- Covers the small plug of a motor's brake leads, on the side of the motor body, and keeps water out.
- Datum: front edge of the seat on its centre line, x rearward; heights from the top of the squeezed gasket.
- Seat: flat, 31.7 long and 26.4 wide, with a flat rubber gasket. Another cover stands 1 mm ahead of x = 0.
- M2.5 threads at x = 15.3, 8 each side of the middle.
- Plug: 7 long, 4.6 wide, centred at x = 14, top at 3.5. Two 1 mm leads rise at x = 22 and bend forward into it; two more leave at the front through the seat.
- Oil, coolant, IP65, body up to about 100 °C, 24 V inside.
- Volume: 20,000 a year.

It carries no load but the gasket's squeeze, and it covers live leads on a hot, oily body. Glass-filled PBT to V0 suits that, and moulding gives the whole shape in one shot, parted at the rim.

The cover is 31 x 25 mm, just inside the seat. Walls are 1.4 mm. The top is 7.5 mm high, which leaves 6.1 mm inside over a plug that needs 3.5, so the leads can bend without being pinched. Beside the plug the top drops to 4.5 mm to seat the two screw heads. That leaves a ridge 8.4 mm wide, with 5.6 mm inside for the 4.6 mm plug. Behind x = 20.7 the ridge slopes down to 2.6 mm at the rear edge.

Hollow pillars under the screw seats reach down to the gasket, so tightening presses on the seal and does not bow the roof. The sides draft by 4° and release easily.

The model, in FreeCAD:

```python
"""Lead cover."""

import math

import FreeCAD as App
import Part
from FreeCAD import Vector

THREADS = {2.5: (0.45, 2.05, 2.9), 3: (0.5, 2.5, 3.4), 4: (0.7, 3.3, 4.5), 6: (1, 5, 6.6)}
COVER_L = 31
COVER_W = 25
COVER_H = 7.5
COVER_KNEE, COVER_END_H, COVER_SEAT_H, COVER_RIDGE_W = 20.7, 2.6, 4.5, 8.4
COVER_SCREW = (15.3, 8)
COVER_WALL = 1.4
COVER_SCREWS = [(COVER_SCREW[0], side * COVER_SCREW[1]) for side in (1, -1)]


def rounded_rectangle(center, length, width, radius):
    """A level wire with rounded corners about its center."""
    arcs = []
    for i, (sx, sy) in enumerate([(1, 1), (-1, 1), (-1, -1), (1, -1)]):
        corner = center + Vector(sx * (length / 2 - radius), sy * (width / 2 - radius), 0)
        arcs.append(Part.makeCircle(radius, corner, Vector(0, 0, 1), 90 * i, 90 * i + 90))
    edges = []
    for i, arc in enumerate(arcs):
        following = arcs[(i + 1) % 4]
        edges += [arc, Part.makeLine(arc.Vertexes[-1].Point, following.Vertexes[0].Point)]
    return Part.Wire(edges)


def tapered_block(center, length, width, radius, height, taper):
    """A rounded block that narrows upwards by the taper angle."""
    inset = height * math.tan(math.radians(taper))
    bottom = rounded_rectangle(center, length, width, radius)
    top = rounded_rectangle(
        center + Vector(0, 0, height), length - 2 * inset, width - 2 * inset, radius - inset
    )
    return Part.makeLoft([bottom, top], True, True)


def tapered_pin(x, y, radius, height, taper):
    """A round pin on the XY plane that narrows upwards by the taper angle."""
    top_radius = radius - height * math.tan(math.radians(taper))
    pin = Part.makeCone(radius, top_radius, height, Vector(x, y, 0))
    # the seam goes to the side wall, where the pin runs into it
    return pin.rotated(Vector(x, y, 0), Vector(0, 0, 1), math.copysign(90, y))


def cover_body(wall):
    """The lead cover's outside, or with a wall the room under it."""
    slope = (COVER_H - COVER_END_H) / (COVER_L - COVER_KNEE)
    body = tapered_block(
        Vector(COVER_L / 2, 0, 0), COVER_L - 2 * wall, COVER_W - 2 * wall, 2.4 - wall, COVER_H - wall, 4
    )

    # everything above the slope from the knee to the low end
    knee = Vector(COVER_KNEE - wall / 4, -COVER_W, COVER_H - wall)
    high = knee + Vector(-10, 0, 10 * slope)
    low = knee + Vector(20, 0, -20 * slope)
    wedge = Part.Face(Part.makePolygon([high, low, Vector(low.x, low.y, high.z), high]))
    body = body.cut(wedge.extrude(Vector(0, 2 * COVER_W, 0)))

    for side in (1, -1):
        center = Vector(COVER_SCREW[0] - 3.6 + 15, side * (COVER_RIDGE_W / 2 + 8), COVER_SEAT_H - wall)
        body = body.cut(tapered_block(center, 30 + 2 * wall, 16 + 2 * wall, 3.6 + wall, COVER_H, -4))
    return body


outside, room = cover_body(0), cover_body(COVER_WALL)
cover = outside.cut(room)
cover = cover.multiFuse([tapered_pin(x, y, 3.2, COVER_SEAT_H - 1, -3) for x, y in COVER_SCREWS])
cover = cover.removeSplitter()
for x, y in COVER_SCREWS:
    cover = cover.cut(tapered_pin(x, y, THREADS[2.5][2] / 2, COVER_SEAT_H, -1))

result = cover.removeSplitter()
Part.show(result)
```
